- Last gear and output shaft of a waterproof steering servo: 0.9 N m, with a 50 N side pull at z 16.2.
- Datum: underside of the lower bearing, z = 0, on the shaft's axis.
- Lower bearing: 5 x 11 x 3, standing on a fixed boss. Upper: 6 x 10 x 2.5, from z 7.0, with an O-ring 6 x 0.8 above.
- Driving pinion: steel, 11 teeth, module 0.5, 20°, shift +0.35, 10.75 mm away, z 1.4 to 4.8. Ratio 2.91:1.
- A 14.1 mm wheel turns on the pinion's axis, z 4.8 to 6.6.
- Room round the gear: 17.4 mm across.
- Horn: standard 23-tooth socket, 5.87 mm across at the spline's tips and 5.27 mm at its roots, z 11.3 to 13.6; M3 x 5 screw, entering 4.1 mm.
- Position sensor's key: 4.9 x 3.1 x 2.2 mm with crush ribs, from z 3.2.
- Fixed stop posts: faces 1 mm from the axis on the pinion's side, starting 5.2 mm out to either side, above z 4.8. Stop ±90° from the direction away from the pinion.
- 20,000 a year.

Teeth, spline, key socket and stop lug must keep their angles to each other, so they are one piece. The spline ends right beside the seal's land, where a hob has no run-out. Metal injection moulding in stainless steel 420 forms them all along one pull.

The wheel has 32 teeth on a 3.0 mm face, shifted by -0.35 to suit the pinion. A 12.8 mm skirt below it holds the lower bearing in a 10.99 mm seat, with the 5.0 x 3.2 mm key socket above. Seating the bearing inside the gear saves height.

The shaft's journal is 5.99 mm, so the upper bearing slides on. A 6.8 mm collar below sets 0.15 mm of end play. The M3 thread leaves a tube of 5.3 over 3 mm at the spline, with about 34 MPa of shear at 0.9 N m.

The lug is 2 mm wide and reaches 7.6 mm out. It meets each post over 2.4 x 1.8 mm, at 33 MPa. The whole part is vacuum hardened and tempered, since teeth of module 0.5 are too fine for an induction-hardened case. Both bearing seats are then ground.

CAD program (build123d, mm):

```python
"""Output gear."""

import math
from build123d import *

COVER_Z = 14.8
LEAD_IN = 0.3
OUTPUT_WHEEL = (0.5, 32, -0.35, 0.02)
PRESSURE_ANGLE = 20
FACE_1, FACE_2, FACE_3, FACE_4 = 1.0, 1.0, 1.8, 3.0
GEAR_GAP, END_PLAY = 0.4, 0.15  # a gear that lifts to its thrust face still clears its neighbours by 0.25
LEVEL_1 = COVER_Z + 0.2
LEVEL_2 = LEVEL_1 + FACE_1 + GEAR_GAP
LEVEL_4 = LEVEL_2 + FACE_2 + GEAR_GAP  # the output wheel lies under the 14.1 mm wheel on the pinion's axis
LEVEL_3 = LEVEL_4 + FACE_4 + GEAR_GAP
GEARS_TOP = LEVEL_3 + FACE_3
UPPER_BEARING, LOWER_BEARING = (6, 10, 2.5), (5, 11, 3)
UPPER_BEARING_Z, LOWER_BEARING_Z = GEARS_TOP + GEAR_GAP, LEVEL_1 + FACE_1 + GEAR_GAP
BEARING_RELIEF = 0.2
LOWER_RELIEF_D = 9.8
JOURNAL_D = UPPER_BEARING[0] - 0.01
SKIRT_D, COLLAR_D, LOWER_SEAT_D = 12.8, 6.8, LOWER_BEARING[1] - 0.01
SPLINE_TEETH, SPLINE_D, SPLINE_ROOT_D, SPLINE_Z, SHAFT_TOP = 23, 5.9, 5.3, 27.4, 30.0
THREAD_D, THREAD_DEPTH, TAP_DRILL_D, TAP_DRILL_DEPTH = 3, 5.0, 2.5, 6.0
STOP_R = 7.6
STOP_W = 2.0
STOP_H = 2.2
KEY_L = 5.0
KEY_W = 3.2
KEY_R = 0.6
KEY_H = 2.2
KEY_Z = LOWER_BEARING_Z + LOWER_BEARING[2] + BEARING_RELIEF
WHEEL_FROM, WHEEL_TO = LEVEL_4 - LOWER_BEARING_Z, LEVEL_4 + FACE_4 - LOWER_BEARING_Z
SEAT_FROM, SPLINE_FROM, OUTPUT_H = UPPER_BEARING_Z - END_PLAY - LOWER_BEARING_Z, SPLINE_Z - LOWER_BEARING_Z, SHAFT_TOP - LOWER_BEARING_Z
UP = (Align.CENTER, Align.CENTER, Align.MIN)
DOWN = (Align.CENTER, Align.CENTER, Align.MAX)
SIDES = (-1, 1)


def level(z):
    return Plane.XY.offset(z)


def polar(r, angle):
    return r * math.cos(angle), r * math.sin(angle)


def tip_d(gear):
    module, teeth, shift, _ = gear
    return module * (teeth + 2 + 2 * shift)


def gear_outline(gear):
    """Involute spur teeth with rounded roots, one tooth on +x."""
    module, teeth, shift, backlash = gear
    alpha, pitch = math.radians(PRESSURE_ANGLE), module * teeth / 2
    base, tip, root = pitch * math.cos(alpha), tip_d(gear) / 2, pitch + module * (shift - 1.25)
    foot = root + 0.2 * module
    start = max(base, foot)
    involute = lambda a: math.tan(a) - a
    thickness = module * (math.pi / 2 + 2 * shift * math.tan(alpha)) - backlash
    half = lambda r: thickness / (2 * pitch) + involute(alpha) - involute(math.acos(min(base / r, 1)))
    radii = [start + (tip - start) * (k / 4) ** 1.5 for k in range(5)]
    step = 2 * math.pi / teeth
    with BuildSketch() as outline:
        with BuildLine():
            for at in (k * step for k in range(teeth)):
                for side in SIDES:
                    Spline(*[polar(r, at + side * half(r)) for r in radii])
                    if start > foot:
                        Line(polar(foot, at + side * half(start)), polar(start, at + side * half(start)))
                ThreePointArc(polar(tip, at - half(tip)), polar(tip, at), polar(tip, at + half(tip)))
                ThreePointArc(polar(foot, at + half(start)), polar(root, at + step / 2), polar(foot, at + step - half(start)))
        make_face()
    return outline.sketch


def spline_outline(smaller=0.0):
    """The output's serration, one tooth on +x."""
    tip, root = (SPLINE_D - smaller) / 2, (SPLINE_ROOT_D - smaller) / 2
    step = 2 * math.pi / SPLINE_TEETH
    corners = ((root, -0.42), (tip, -0.1), (tip, 0.1), (root, 0.42))
    with BuildSketch() as outline:
        Polygon(*[polar(r, (k + part) * step) for k in range(SPLINE_TEETH) for r, part in corners], align=None)
    return outline.sketch


with BuildPart() as gear:
    with BuildSketch(Plane.XZ):
        journal = JOURNAL_D / 2
        Polygon((0, 0), (SKIRT_D / 2, 0), (SKIRT_D / 2, WHEEL_TO), (COLLAR_D / 2 + 0.03, WHEEL_TO), (COLLAR_D / 2, SEAT_FROM), (journal, SEAT_FROM),
                (journal, SPLINE_FROM - 0.2), (SPLINE_D / 2 + 0.01, SPLINE_FROM), (0, SPLINE_FROM), align=None)
    revolve(axis=Axis.Z)
    with BuildSketch(level(WHEEL_FROM)):
        add(gear_outline(OUTPUT_WHEEL))
    extrude(amount=FACE_4)
    with BuildSketch(level(WHEEL_TO)):  # the stop lug
        Rectangle(STOP_R, STOP_W, align=(Align.MIN, Align.CENTER))
    extrude(amount=STOP_H)
    with BuildSketch(level(SPLINE_FROM)):
        add(spline_outline())
    extrude(amount=OUTPUT_H - SPLINE_FROM)
    with BuildSketch(Plane.XZ):  # the lead-in for seal, bearing and horn
        Polygon((SPLINE_D / 2 - 0.4, OUTPUT_H), (SPLINE_D / 2 + 0.1, OUTPUT_H), (SPLINE_D / 2 + 0.1, OUTPUT_H - 0.5), align=None)
    revolve(axis=Axis.Z, mode=Mode.SUBTRACT)
    Cylinder(LOWER_SEAT_D / 2, LOWER_BEARING[2], align=UP, mode=Mode.SUBTRACT)
    Cone(LOWER_SEAT_D / 2 + LEAD_IN, LOWER_SEAT_D / 2, LEAD_IN, align=UP, mode=Mode.SUBTRACT)
    Cylinder(LOWER_RELIEF_D / 2, KEY_Z - LOWER_BEARING_Z, align=UP, mode=Mode.SUBTRACT)
    with BuildSketch(level(KEY_Z - LOWER_BEARING_Z)):  # the key's socket, and its lead-in
        RectangleRounded(KEY_L, KEY_W, KEY_R)
    extrude(amount=KEY_H, mode=Mode.SUBTRACT)
    mouth = gear.faces().filter_by(Plane.XY).filter_by_position(Axis.Z, KEY_Z - LOWER_BEARING_Z - 0.01, KEY_Z - LOWER_BEARING_Z + 0.01)[0]
    chamfer(mouth.inner_wires()[0].edges(), LEAD_IN)
    with Locations((0, 0, OUTPUT_H)):
        Cylinder(THREAD_D / 2, THREAD_DEPTH, align=DOWN, mode=Mode.SUBTRACT)
        Cylinder(TAP_DRILL_D / 2, TAP_DRILL_DEPTH, align=DOWN, mode=Mode.SUBTRACT)
    with Locations((0, 0, OUTPUT_H - TAP_DRILL_DEPTH)):
        Cone(0, TAP_DRILL_D / 2, 0.3 * TAP_DRILL_D, align=DOWN, mode=Mode.SUBTRACT)

result = gear.part
```
